A robot's touch head sits above two uprights, and this part joins them.

- Datum: centre plane (y = 0), uprights' front faces (x = 0, forward positive), uprights' tops (z = 0).
- Uprights: slots for M5 nuts at y = ±95, any height. A display frame ends at z = -42. From y = ±111 outward, a fin on each upright stands 22 mm ahead of the front face.
- Head: its covers bear on a plane that leans back 35 degrees from upright and passes through x = -28, z = 92. From that point, four M4 screws arrive at 70 mm to each side, 32 mm down and 38 mm up the slope. A 9 mm boss of the covers crosses the plane at y = ±104, about 15 mm up the slope.
- Cables rise between the uprights and enter the head through an opening 100 wide and 58 high, centred 15 mm down the slope.
- Load: 200 N square on the screen, at x = 18, z = 124: 164 N rearward and 115 N down.
- 1,000 a year, indoors, under covers.

The load acts 124 mm above the uprights, so bending sets the thickness. One strip of 4 mm S235, laser cut and bent once to the head's lean, reaches from the slots to the screen's back.

The cables must cross the bend, so an opening 100 mm wide runs through it and leaves two cheeks of 44 mm. At the opening's lower edge, about 103 mm below the load, the moment is 164 x 103 - 115 x 16 = 15 N m. The cheeks see 15,000 / 235 = 64 MPa, against a yield of 235.

The M4 holes are tapped in the 4 mm sheet, so the head's screws are driven from the front without nuts. Four 5.5 mm holes, in rows 21 mm apart, take the M5 screws. The strip is 216 mm wide over the uprights and 188 above them. It is zinc plated.

The model, in FreeCAD:

```python
"""Head bracket. In this program the uprights' front faces are at x = 225 and their tops at z = 1080."""

import math
import FreeCAD as App
import Part
from FreeCAD import Vector

WALL = 3
CLEAR = {3: 3.4, 4: 4.5, 5: 5.5, 6: 6.6, 8: 9}  # ISO 273 medium
BASE_L = 516
COLUMN_SECTION = (252, 122, 14, 25)
LINER_X = 202
NECK_TOP = 1241
NECK_OUTER = (COLUMN_SECTION[0], 53, NECK_TOP, 90, 60)  # upright x, depth behind the screen, level z, two bend radii
HEAD_X, HEAD_Z, HEAD_LEAN = 243, 1204, 35
HEAD = App.Placement(Vector(HEAD_X, 0, HEAD_Z), App.Rotation(Vector(0, 1, 0), -HEAD_LEAN))  # its x points out of the screen
HEAD_SCREWS = [(u, v) for u in (70, -70) for v in (-32, 38)]
HEAD_WAY_V = -15
HEAD_WAY_W = 100
HEAD_WAY_H = 58
HEAVY_T = 4
UPRIGHT_T = 20
UPRIGHT_TOP = 1080
SLOT_PITCH = 20
UPRIGHT_X = LINER_X + WALL + UPRIGHT_T / 2
UPRIGHT_OUT = UPRIGHT_X + UPRIGHT_T / 2
FRONT_Y = 105
FACE_SLOT = FRONT_Y - SLOT_PITCH / 2
FRAME_W = 216
HEAD_BRACKET_Z = (1050, 1071)


def window(length, width, height, corner):
    """A block with its four edges along x rounded to 10."""
    block = Part.makeBox(length, width, height, corner)
    return block.makeFillet(10, [e for e in block.Edges if e.BoundBox.XLength > length / 2])


x = UPRIGHT_OUT + HEAVY_T / 2
slope = HEAD * App.Placement(Vector(-NECK_OUTER[1] - WALL - HEAVY_T / 2, 0, 0), App.Rotation())
end = slope.multVec(Vector(0, 0, 48))
knee = end.z - (x - end.x) / math.tan(math.radians(HEAD_LEAN))

# the bent sheet, from the corners of its middle line; the inner radius is one thickness
spots = [Vector(x, 0, HEAD_BRACKET_Z[0] - 10), Vector(x, 0, knee), end]
mitres = [
    Vector(1, 0, 0),
    Vector(1, 0, math.tan(math.radians(HEAD_LEAN / 2))),
    slope.Rotation.multVec(Vector(1, 0, 0)),
]
outer = [p + m * (HEAVY_T / 2) for p, m in zip(spots, mitres)]
inner = [p - m * (HEAVY_T / 2) for p, m in zip(spots, mitres)]
section = Part.Face(Part.makePolygon(outer + inner[::-1] + outer[:1]))
section.translate(Vector(0, -FRAME_W / 2, 0))
bracket = section.extrude(Vector(0, FRAME_W, 0))
for corner, radius in ((inner[1], HEAVY_T), (outer[1], 2 * HEAVY_T)):
    bend = [e for e in bracket.Edges if (e.CenterOfMass - corner).Length < 0.01]
    bracket = bracket.makeFillet(radius, bend)

# narrower above the uprights
for y in (144, -144):
    bracket = bracket.cut(window(BASE_L, 100, 300, Vector(0, y - 50, UPRIGHT_TOP + 2)))

# the cable way runs through the bend
bracket = bracket.cut(window(2 * HEAVY_T, HEAD_WAY_W, 50, Vector(x - HEAVY_T, -HEAD_WAY_W / 2, knee - 25)))
way = window(2 * HEAVY_T, HEAD_WAY_W, 90, Vector(-HEAVY_T, -HEAD_WAY_W / 2, HEAD_WAY_V + HEAD_WAY_H / 2 - 90))
bracket = bracket.cut(way.transformed(slope.toMatrix()))

for u, v in HEAD_SCREWS:
    hole = Part.makeCylinder(4 / 2, 2 * HEAVY_T, Vector(-HEAVY_T, u, v), Vector(1, 0, 0))
    bracket = bracket.cut(hole.transformed(slope.toMatrix()))

for z in HEAD_BRACKET_Z:
    for s in (1, -1):
        hole = Part.makeCylinder(CLEAR[5] / 2, 2 * HEAVY_T, Vector(x - HEAVY_T, s * FACE_SLOT, z), Vector(1, 0, 0))
        bracket = bracket.cut(hole)

result = bracket.removeSplitter()
Part.show(result)
```
